Two of these, 18.8 mm apart, form the frame of a small wooden walking toy; 40,000 a year, one form for both sides. Datum: motor shaft, x rearward, z up; the floor is at z -61.5.

- Motor: 22.5 high, shaft 5.4, M2.5 bolts at (20.6, ±8.75). A 4 mm pip at (11, 0) stands 2 proud on one side. Hooks at x 32.5, 4 high, stand 0.7 proud.
- Leg bracket: 5.5 mm pilot at (-37.5, -6.5), 2.2 mm screws 10 and 15 above it.
- Axle: 2 mm, turning, at (54, -46.5).
- Two cross braces at z -30: 3 thick, 15 high, 10 apart about x 54, each with a 3.2 x 6.2 slot.
- Tail piece: tab 6 x 3 at (67, 0); a screw through the deck draws it upward.
- Deck: underside z 11.5, 3 thick, full width from x 24.5 back. It slides in forwards. Its front must resist 9 N upward per plate, below a cell holder at z 17.5.

Everything here lies in one plane, so I cut the plate by laser from 3 mm plywood. A bar 23 mm high covers the motor and carries the deck on its top edge. A 15 mm strut drops from it to the axle, with 1.5 mm fillets at the root.

An ear rises in front of the deck and hooks 3.5 mm over it. The hook's underside is a ramp, so sliding the deck forward wedges it down if it is at least 2.95 mm thick; a 2.8 mm deck keeps 0.15 mm of play, and the hook then only stops its lift. The holder stands on the deck and a riser of the same plywood; at 2.8 mm each it comes down to z 17.1. The ear's top is therefore at z 16.9, which keeps it 0.2 mm under the holder even then; at z 17.3, which suits 3 mm sheet only, it would be 0.2 mm into it. The hook is 2.45 mm deep at its root: 9 N at the tip gives about 10.5 MPa, low for basswood plywood.

The braces sit in notches that leave 10 mm of strut, and a 6 mm tab enters each brace. The window clears the motor's hooks. The pip's hole is in every plate, so the same piece fits either side. The axle hole is 2.25 mm, for free turning.

CAD program (CadQuery, mm):

```python
"""Side plate, drawn flat from the motor shaft: x rearward, y up (the brief's z), z through the thickness."""

import cadquery as cq

PLY = 3  # basswood, sanded to 2.8 to 3.1
PLY_MIN = 2.8
SLOT_PLAY = 0.2
PIN_D = 2
RUN_PLAY = 0.15
AXLE_HOLE = PIN_D + 0.25
LEAD_IN = 0.3
EDGE_R = 0.5
PIP_X = 11
PIP_D = 4
MOUNT_X = 20.6
MOUNT_PITCH = 17.5
MOUNT_HOLES = [(MOUNT_X, MOUNT_PITCH / 2), (MOUNT_X, -MOUNT_PITCH / 2)]
BODY_H = 23
NOSE_X, TAIL_X = -61.5, 78.5
SHAFT_HOLE, PIP_HOLE = 8, PIP_D + 0.8
BOLT_HOLE = 2.7
WINDOW_X, WINDOW_STEP, WINDOW_END = 30, 41, 54
WINDOW_FRONT_H, WINDOW_REAR_H = 12.5, 10
AXLE = (54, -46.5)
STRUT_W, STRUT_ROOT_R = 15, 1.5
TAB_W = 6
EAR_X, EAR_END, EAR_R = 17, 24.5, 5
EAR_REACH, EAR_BITE = 3.5, 0.05  # the ear hooks over the deck, under the holder
BRACE_H = 15
BRACE_Z = -30
TIE_SPAN = BODY_H / 2 - PLY / 2  # between the two pieces that a tie screw draws onto the side plates
BRACE_X = TIE_SPAN / 2 + PLY / 2
CROSS_X = 67
DECK_TOP = BODY_H / 2 + PLY
HOLDER_Z = DECK_TOP + PLY
PIVOT = (-37.5, -6.5)
BRACKET_SCREWS = (10, 15)
PILOT_D = 5.5
FORM_CLEAR = 2.4

# The holder comes down with a thin deck and a thin riser, and the ear stays under it
ear_top, tip = HOLDER_Z - 2 * (PLY - PLY_MIN) - SLOT_PLAY, EAR_END + EAR_REACH
# The hook's underside is a ramp, which wedges the deck down as it slides forward
ear = (
    cq.Workplane("XY")
    .polyline([(EAR_X, 0), (EAR_END, 0), (EAR_END, DECK_TOP - EAR_BITE), (tip, DECK_TOP + LEAD_IN), (tip, ear_top), (EAR_X, ear_top)])
    .close()
    .extrude(PLY / 2, both=True)
    .edges("|Z and <X and >Y")
    .fillet(EAR_R)
    .edges("|Z and >X")
    .fillet(EDGE_R)
)

strut = (
    cq.Workplane("XY", origin=(AXLE[0], AXLE[1] / 2, 0))
    .slot2D(STRUT_W - AXLE[1], STRUT_W, 90)
    .extrude(PLY / 2, both=True)
)
strut_roots = cq.selectors.BoxSelector(
    (AXLE[0] - STRUT_W / 2 - 0.01, -BODY_H / 2 - 0.01, -0.01),
    (AXLE[0] + STRUT_W / 2 + 0.01, -BODY_H / 2 + 0.01, 0.01),
)
plate = (
    cq.Workplane("XY", origin=((NOSE_X + TAIL_X) / 2, 0, 0))
    .slot2D(TAIL_X - NOSE_X, BODY_H)
    .extrude(PLY / 2, both=True)
    .union(strut)
    .edges("|Z")
    .edges(strut_roots)
    .fillet(STRUT_ROOT_R)
    .union(ear)
)

# The braces are let into the strut, each on a tab
brace_plane = cq.Workplane("XY", origin=(AXLE[0], BRACE_Z, 0))
brace_slots = (
    brace_plane.rarray(2 * BRACE_X, 1, 2, 1)
    .rect(PLY, BRACE_H + 2 * SLOT_PLAY)
    .extrude(PLY, both=True)
)
plate = plate.cut(brace_slots).union(brace_plane.box(STRUT_W, TAB_W, PLY))

plate = (
    plate.faces(">Z")
    .workplane(origin=(0, 0, PLY / 2))
    .moveTo(WINDOW_X, 0)
    .rect(WINDOW_STEP - WINDOW_X, WINDOW_FRONT_H, centered=(False, True))
    .cutThruAll()
    .moveTo(WINDOW_X, 0)
    .rect(WINDOW_END - WINDOW_X, WINDOW_REAR_H, centered=(False, True))
    .cutThruAll()
    # The deck screw draws the tail piece up against the top of its slot
    .moveTo(CROSS_X, -SLOT_PLAY / 2)
    .rect(TAB_W + SLOT_PLAY, PLY + SLOT_PLAY)
    .cutThruAll()
    .pushPoints([(0, 0)])
    .hole(SHAFT_HOLE)
    .pushPoints([(PIP_X, 0)])
    .hole(PIP_HOLE)
    .pushPoints(MOUNT_HOLES)
    .hole(BOLT_HOLE)
    .pushPoints([AXLE])
    .hole(AXLE_HOLE)
    .pushPoints([PIVOT])
    .hole(PILOT_D + RUN_PLAY)
    .pushPoints([(PIVOT[0], PIVOT[1] + rise) for rise in BRACKET_SCREWS])
    .hole(FORM_CLEAR)
)

result = plate
```
